- Holds and wires three signal lamps across a robot's front, upright between two decks.
- Datum: the middle lamp's axis; x across, y up, mm.
- Lamps: 8 mm LEDs with four leads at 1.5 pitch, at x -59.5, 0 and 59.5.
- Decks, 3 thick: the lower one's top is at y -15, the upper one's underside at y 15.
- Slots in the decks, 3.3 long and 1.8 wide: one below at x 0, two above at x ±46.
- Two cable sockets on the rear face, at (±47, 7).
- A thumb may press an end lamp with 10 N.
- The upper deck is lowered onto it. 2,000 a year.

The lamps need a carrier and wiring, and one circuit board is both. I use 1.6 mm FR4, routed to shape, which fits the 1.8 mm slots with 0.2 to spare.

Three tabs hold it without screws. The lower one enters its deck by 2.5 mm beside a small foot 6.4 mm wide, which carries the board; the rest of the lower edge stays 1 mm clear of the deck. The upper two enter by 2.2 mm, and the top edge stops 0.3 mm short so that the deck can seat on its posts. Small round reliefs at the tabs let their sides run straight into the slots.

The strip is 130 mm long and 28.7 high, with ears of 7 mm radius round the end lamps. Pressing a plug home loads the board 8 mm below an upper tab, so it bends little. A 10 N thumb on an end lamp bends it most at the middle, where the far upper tab holds back with 4 N x 46 mm = 184 N mm, or 15 MPa.

The part in build123d (millimetres):

```python
"""Front bumper. It is held by three tabs, one below and two far apart above, and comes out when the upper deck's two front screws are taken out."""

from build123d import *

WHEEL_D = 64
AXLE_Z = WHEEL_D / 2
CASE_H = 22
SHEET, DECK_GAP = 3, 30
LOWER_Z = AXLE_Z + CASE_H / 2
UPPER_Z = LOWER_Z + SHEET + DECK_GAP
PLAY = 0.3
BOARD_T, BUMPER_L, BUMPER_R = 1.6, 130, 3
LAMP_Z = 61
LAMP_X = 59.5
LAMP_PITCH = 1.5
LAMP_HOLE = 0.9
EAR_R = 7
FRONT_LIFT, FRONT_FOOT = 1, 6.4
TAB_W, TOP_TAB_X = 3, 46


def both(x, *rest):
    """A point and its twin on the other side."""
    return [(-x, *rest), (x, *rest)]


def pin_row(ways, pitch, x=0, y=0):
    return [(x + (k - (ways - 1) / 2) * pitch, y) for k in range(ways)]


FRONT_LAMPS, REAR_LAMPS = [(-LAMP_X, 0), (0, 0), (LAMP_X, 0)], both(LAMP_X, 0)


def bumper_outline(low, high):
    """A strip with an ear round each end lamp; y = 0 runs through the lamps."""
    with BuildSketch() as sketch:
        with Locations((0, (low + high) / 2)):
            RectangleRounded(BUMPER_L, high - low, BUMPER_R)
        with Locations(*REAR_LAMPS):
            Circle(EAR_R)
        fillet([v for v in sketch.vertices() if abs(v.X) > BUMPER_L / 2 - 0.1 and 1 < abs(v.Y) < EAR_R], 1.5)
    return sketch.sketch


low, high = LOWER_Z + SHEET - LAMP_Z, UPPER_Z - PLAY - LAMP_Z
with BuildPart() as board:
    with BuildSketch():
        add(bumper_outline(low + FRONT_LIFT, high))
        with Locations((0, low)):
            Rectangle(FRONT_FOOT, 2 * FRONT_LIFT, align=(Align.CENTER, Align.MIN))
        with Locations((0, low), *both(TOP_TAB_X, high)):  # tabs in both decks
            RectangleRounded(TAB_W, 2 * SHEET - 1, 0.8)
        with Locations(*both(FRONT_FOOT / 2 + 1, low + FRONT_LIFT)):
            Circle(1, mode=Mode.SUBTRACT)
        with Locations(*both(TAB_W / 2 + 0.5, low), *both(TOP_TAB_X - TAB_W / 2 - 0.5, high), *both(TOP_TAB_X + TAB_W / 2 + 0.5, high)):  # reliefs
            Circle(0.5, mode=Mode.SUBTRACT)
    extrude(amount=BOARD_T)
    with Locations(*[p for x, y in FRONT_LAMPS for p in pin_row(4, LAMP_PITCH, x, y)]):
        Hole(LAMP_HOLE / 2)

result = board.part
```
